Please design the handle end of the lever that locks a drone's folding arm. It also has to stop the lever in its shut position, and carry a catch that a finger can free.

Datum: the axis of the 4.5 mm hole in the lever's tongue; x points outward along the arm, y toward the arm tube, z along the hole from the middle of the tongue's thickness.

- Tongue: 8 mm thick, 12 mm wide, ending at x = 6. The lever's shoulder is at x = -9.
- Arm tube: 50 mm carbon. Shut, its nearest face is at y = 12, and the lever must stop there. The tube climbs 11° toward +z: that nearest line is at z = 12 where x = 26, and at z = 15 where x = 42.
- Keeper on the tube: a lip with its blocking face at y = 6.7, reaching from x = 58.6 in to x = 56.3, between z = 1 and 9. Behind it, the recess ends at y = 11.4.
- Half of the arms are mirrored: there the tube climbs toward -z, and the keeper is between z = -1 and -9. One handle must serve both.

Opening swings the handle away from the tube and takes 10 N m about a pin 56 mm behind the datum. Gloved hands, mud, spray. 8,000 a year.

Three jobs in one piece, one of them a spring, point to a moulding. PA6-GF30 is stiff enough for the pull, about 100 N at the fingers, and still flexes in a thin section.

The root is 18 mm high and takes the 8 mm tongue in a slot, which leaves 5 mm cheeks for an M4 screw. From there it forks. One prong ends in a flat at y = 12 that stops the lever on the tube. The tube's nearest line passes beyond the handle's 9 mm half height, so the flat meets the tube with one edge, about 0.15 mm past y = 12, and draft takes another 0.09 mm off that edge. At 83 mm from the pin, these 0.24 mm turn the lever 0.17° further. The other runs out and away, with about 25 mm between them for fingers.

The outer prong turns back toward the tube as a tongue 1.6 mm thick with a 2 mm barb. The barb overlaps the keeper's lip by 1.7 mm. Over 26 mm of free length, bending it clear strains the plastic by 1.5 × 1.6 × 1.7 / 26² = 0.6%.

The lever's further 0.17° takes the hook's end, 112 mm from the pin, 0.33 mm deeper, from y = 11 to 11.33. The keeper's recess ends at 11.4, and mouldings vary by more than what is left, so the hook could stop the lever before the tube does. It should end at y = 10.7 instead of 11.

Pockets from both faces leave a 3 mm web in the thick middle. The sides draft from the mid-plane.

CAD program (CadQuery, mm):

```python
"""Lever grip. Forked end of the lever: one prong lies on the tube and stops it past centre; the other takes the finger, and ends in the sprung hook of the safety catch."""

import math

import cadquery as cq

CLEAR = {3: 3.4, 4: 4.5, 5: 5.5, 6: 6.6}  # clearance holes, ISO 273 medium
TUBE_D = 50
TUBE_Y = -10
LATCH_Y = -52
GRIP_AT, GRIP_H, TONGUE_H = (56, 5), 18, 8  # from the lever's pin
CATCH_X = 56
CATCH_ROOT = -19
CATCH_Y = 7
CATCH_T = 1.6
CATCH_BARB = 2
DRAFT = 0.6


def outline(corners):
    """A face through corners (u, v) or (u, v, radius)."""
    face = cq.Face.makeFromWires(cq.Wire.makePolygon([cq.Vector(*c[:2]) for c in corners], close=True))
    for u, v, radius in [c for c in corners if len(c) == 3]:
        corner = cq.Workplane(obj=face).vertices(cq.selectors.NearestToPointSelector((u, v, 0)))
        face = face.fillet2D(radius, corner.vals())
    return face


rest, back = TUBE_Y - TUBE_D / 2 - LATCH_Y - GRIP_AT[1], CATCH_X - CATCH_T
hook = [(back, CATCH_ROOT, 1.5), (back, CATCH_Y + 4), (CATCH_X - 0.4, CATCH_Y + 4), (CATCH_X + CATCH_BARB, CATCH_Y + 0.6), (CATCH_X + CATCH_BARB, CATCH_Y), (CATCH_X, CATCH_Y)]
shape = [(-9, 7), (18, 7, 4), (26, rest, 2), (42, rest), (42, rest - 4), (28, rest - 4, 2), (19, 1, 2), (32, -17, 4), *hook, (CATCH_X, -24, 2), (29.5, -22, 6), (18.5, -7, 4), (-9, -7)]

# both halves narrow away from the middle plane
profile = outline(shape[::-1])
upper = cq.Solid.extrudeLinear(profile, cq.Vector(0, 0, GRIP_H / 2), DRAFT)
rim = profile.outerWire()
end = rim.offset2D(-GRIP_H / 2 * math.tan(math.radians(DRAFT)), "intersection")[0]
lower = cq.Solid.makeLoft([rim, end.translate(cq.Vector(0, 0, -GRIP_H / 2))], True)

pocket = (
    cq.Workplane("XY", origin=(12.75, 0, -GRIP_H / 2))
    .sketch()
    .rect(8.5, 9)
    .vertices()
    .fillet(1.5)
    .finalize()
    .extrude(GRIP_H / 2 - 1.5, taper=2)
)
tongue = cq.Workplane("XY").box(16.2, 20, TONGUE_H).translate((-1.9, 0, 0))
pin = cq.Workplane("XY").circle(CLEAR[4] / 2).extrude(GRIP_H / 2, both=True)

result = (
    cq.Workplane(obj=upper)
    .union(cq.Workplane(obj=lower))
    .cut(pocket)
    .cut(pocket.mirror("XY"))
    .cut(tongue)
    .cut(pin)
)
```
